Two things hang on the load receiver of our balance besides the pan: a built-in adjusting weight, and samples weighed below the bench on a wire of up to 1 mm. One part should take both. Distances run rearward from the stem's axis, heights from the bench, in mm.

- **Receiver:** rear face at 9, 18 wide; M3 threads at ±5.5, height 28.
- **Weight:** 215 g, body 28 across and 42 long, crosswise at 32. Its 7 mm journals are free from 23.3 to 32.4 either side. Parked, its axis is at 51.5; lowered, it must rest at 49.5, located front to rear.
- **Wire:** hangs at 17.5, centred over a 16 mm hole in the base, whose floor is at height 7.
- **Keep clear of:** spring fingers from 26 either side; posts from 44.8 rearward; a lifter plate up to height 35.5, from 24 to 40 rearward; a fixed plate at heights 15 to 16.5, from 20 rearward, cut away to a radius of 8 round the wire.

The wire carries up to 6.08 N. All of its own weight loads the coil. No press tools; 4,000 a year; 10 to 30 °C.

Whatever this part weighs, the coil must hold up all the time. So it is 1.5 mm aluminium 5052-H32, a third of steel's density, and an alloy that bends without cracking. It is laser-cut and bent, which needs no press tool.

- **Arms:** two, bent rearward, 47 mm apart inside and 50 mm outside. They reach the journals just beyond the weight's body and stay 1 mm inside the spring fingers. They end at 41 mm, before the posts.
- **Notches:** 90° vees that hold a 7 mm journal at height 49.5. A vee centres the weight front to rear each time it lands. Parked 2 mm higher, the weight is free of them.
- **Tail:** it runs down the receiver's face and takes the two M3 screws.
- **Hook:** the tail's end is bent rearward on the middle plane, so its 4 mm eye stands at 17.5 mm, over the hole. A 1.6 mm mouth slopes up from the eye: a 1 mm wire slips in and load keeps it there.

The model, in FreeCAD:

```python
"""Carrier."""

import FreeCAD as App
import Part
from FreeCAD import Vector
from math import sin, sqrt, tan

SIDES = (1, -1)
HOOK_Y = 17.5
RECEIVER = 9
SHEET = 1.5
WEIGHT_Y = 32
WEIGHT_Z = 51.5
TRUNNION_D = 7
WEIGHT_DROP = 2
CARRIER_X, CARRIER_Z, CARRIER_HOLES, HOOK_Z = 25, (39, 50), [(s * 5.5, 28) for s in SIDES], (10, 19)


def rounded(points, z):
    """A polygon at height z; a point's third number rounds that corner."""
    corners = [Vector(point[0], point[1], z) for point in points]
    bends = []
    for i, point in enumerate(points):
        corner = corners[i]
        if len(point) < 3:
            bends.append([corner])
            continue
        radius = point[2]
        back = (corners[i - 1] - corner).normalize()
        ahead = (corners[(i + 1) % len(corners)] - corner).normalize()
        inward = (back + ahead).normalize()
        half = back.getAngle(ahead) / 2
        start = corner + back * (radius / tan(half))
        middle = corner + inward * (radius / sin(half) - radius)
        end = corner + ahead * (radius / tan(half))
        bends.append([start, middle, end])
    edges = []
    for i, bend in enumerate(bends):
        edges.append(Part.LineSegment(bends[i - 1][-1], bend[0]).toShape())
        if len(bend) == 3:
            edges.append(Part.Arc(*bend).toShape())
    return Part.Face(Part.Wire(edges))


def vee(d, z):
    """A square notch in which a journal of diameter d lies at height z."""
    apex = z - d / sqrt(2)
    points = [(WEIGHT_Y, apex), (WEIGHT_Y + 8, apex + 8), (WEIGHT_Y - 8, apex + 8), (WEIGHT_Y, apex)]
    section = Part.Face(Part.makePolygon([Vector(-CARRIER_X, py, pz) for py, pz in points]))
    return section.extrude(Vector(2 * CARRIER_X, 0, 0))


x, y, (low, high), eye = CARRIER_X - SHEET, RECEIVER + SHEET, CARRIER_Z, sum(HOOK_Z) / 2

# sheet bent at an inner radius of one thickness
carrier = rounded([
    (-CARRIER_X, WEIGHT_Y + 9), (-CARRIER_X, RECEIVER, 2 * SHEET),
    (CARRIER_X, RECEIVER, 2 * SHEET), (CARRIER_X, WEIGHT_Y + 9),
    (x, WEIGHT_Y + 9), (x, y, SHEET), (-x, y, SHEET), (-x, WEIGHT_Y + 9),
], low).extrude(Vector(0, 0, high - low))
carrier = carrier.cut(vee(TRUNNION_D, WEIGHT_Z - WEIGHT_DROP))

# tail
outline = [(-9, low), (-9, HOOK_Z[1]), (-4, HOOK_Z[1]), (-4, HOOK_Z[1] + 3), (9, HOOK_Z[1] + 3), (9, low), (-9, low)]
tail = Part.Face(Part.makePolygon([Vector(px, RECEIVER, pz) for px, pz in outline])).extrude(Vector(0, SHEET, 0))
for hx, hz in CARRIER_HOLES:
    tail = tail.cut(Part.makeCylinder(1.7, SHEET + 2, Vector(hx, RECEIVER - 1, hz), Vector(0, 1, 0)))

# the hook for weighing below reaches out from the receiver's face, over the base's hole
hook = rounded([
    (-9, RECEIVER), (SHEET / 2, RECEIVER, 2 * SHEET), (SHEET / 2, HOOK_Y + 4.5),
    (-SHEET / 2, HOOK_Y + 4.5), (-SHEET / 2, y, SHEET), (-9, y),
], HOOK_Z[0]).extrude(Vector(0, 0, HOOK_Z[1] - HOOK_Z[0]))
hook = hook.cut(Part.makeCylinder(2, 2 * SHEET, Vector(-SHEET, HOOK_Y, eye), Vector(1, 0, 0)))
slot = Part.makeBox(2 * SHEET, 8, 1.6, Vector(-SHEET, HOOK_Y, eye - 0.8))
hook = hook.cut(slot.rotated(Vector(0, HOOK_Y, eye), Vector(1, 0, 0), 35))

result = carrier.multiFuse([tail, hook]).removeSplitter()
Part.show(result)
```
